Please design the shaft of a ball screw for small machine tools. It turns at up to 2,400 rpm and drives a nut 5 mm a turn, right hand, over its whole 350 mm length.

The balls are 3.175 mm and run on a 16.6 mm circle, touching at 45 degrees. About 45 of them share a peak thrust of 12 kN. Once in each lap round the shaft a ball is lifted over its crest, where its underside passes 8.06 mm from the axis. The parts that lift them have undersides on a 16.4 mm diameter, and a wiper with a 16.2 mm bore at each end of the nut must not rub.

Customers receive plain ends and turn them to 12 mm journals. Expect grease, chips and dust. Yearly need: 20,000.

Each ball presses with 12,000 / (45 x 0.707) = 377 N on a tiny patch, so the groove must be bearing-hard. I use 100Cr6 with a skin of 58-62 HRC. The ends have to be annealed before the customer turns them.

The diameter is 16 mm. That leaves 0.1 mm a side under the wipers and 0.06 mm under a lifted ball. The groove is a gothic arch of 1.68 mm radius, a little larger than the ball, so that one row takes thrust both ways. Its root is 13.36 mm across, and a 12 mm journal therefore turns clean.

Balls climb out of the groove at every return, so its shoulders are rounded to 0.5 mm; a sharp edge would chip. The groove is cut on the lathe in one section from end to end and polished after hardening. Both ends have a 1 mm chamfer.

CAD program (build123d, mm):

```python
"""Shaft."""

from math import radians, sin
from build123d import *

LEAD = 5
BALL_D = 3.175  # 1/8 inch nominal; the play is set by choosing among graded balls
BALL_CIRCLE = 16.6
ARCH_R = 1.68  # flanks of the gothic arch
CONTACT = 45  # contact angle
BALL_PLAY = 0.008  # at each flank in the axial section; the helix's slant takes half, which leaves 0.02 of backlash
ARCH_SHIFT = (ARCH_R - BALL_D / 2 - BALL_PLAY) * sin(radians(CONTACT))
SHAFT_D, SHAFT_L, SHAFT_CHAMFER = 16, 350, 1
SHOULDER_R = 0.5  # between groove and crest
LOW = (Align.CENTER, Align.CENTER, Align.MIN)


def groove_section(side):
    """The gothic arch, x radial and y axial: side is -1 in the shaft and 1 in the nut."""
    with BuildSketch() as section:
        with Locations((BALL_CIRCLE / 2 - side * ARCH_SHIFT, ARCH_SHIFT)):
            Circle(ARCH_R)
        with Locations((BALL_CIRCLE / 2 - side * ARCH_SHIFT, -ARCH_SHIFT)):
            Circle(ARCH_R, mode=Mode.INTERSECT)
        if side < 0:  # rounded shoulders, which run out just over the crest
            with Locations((SHAFT_D / 2 + 0.03, 0)):
                Rectangle(BALL_D, LEAD - SHOULDER_R, align=(Align.MIN, Align.CENTER))
            fillet(section.vertices().group_by(Axis.X)[1].sort_by(Axis.Y)[1:3], SHOULDER_R)
    return section.face()


def helical(section, arc=360):
    """A section swept along the track."""
    path = Helix(LEAD, LEAD * arc / 360, BALL_CIRCLE / 2, mode=Mode.PRIVATE)
    return Solid.sweep(Plane.XZ * section, path, is_frenet=True)


turn = helical(groove_section(-1))  # cut on the lathe and polished after hardening, since the shop has no thread rolls
with BuildPart() as shaft:
    Cylinder(SHAFT_D / 2, SHAFT_L, rotation=(0, 0, 45), align=LOW)
    chamfer(shaft.edges().filter_by(GeomType.CIRCLE), SHAFT_CHAMFER)
    with Locations([(0, 0, k * LEAD) for k in range(-1, SHAFT_L // LEAD + 1)]):
        add(turn, mode=Mode.SUBTRACT)

result = shaft.part
```
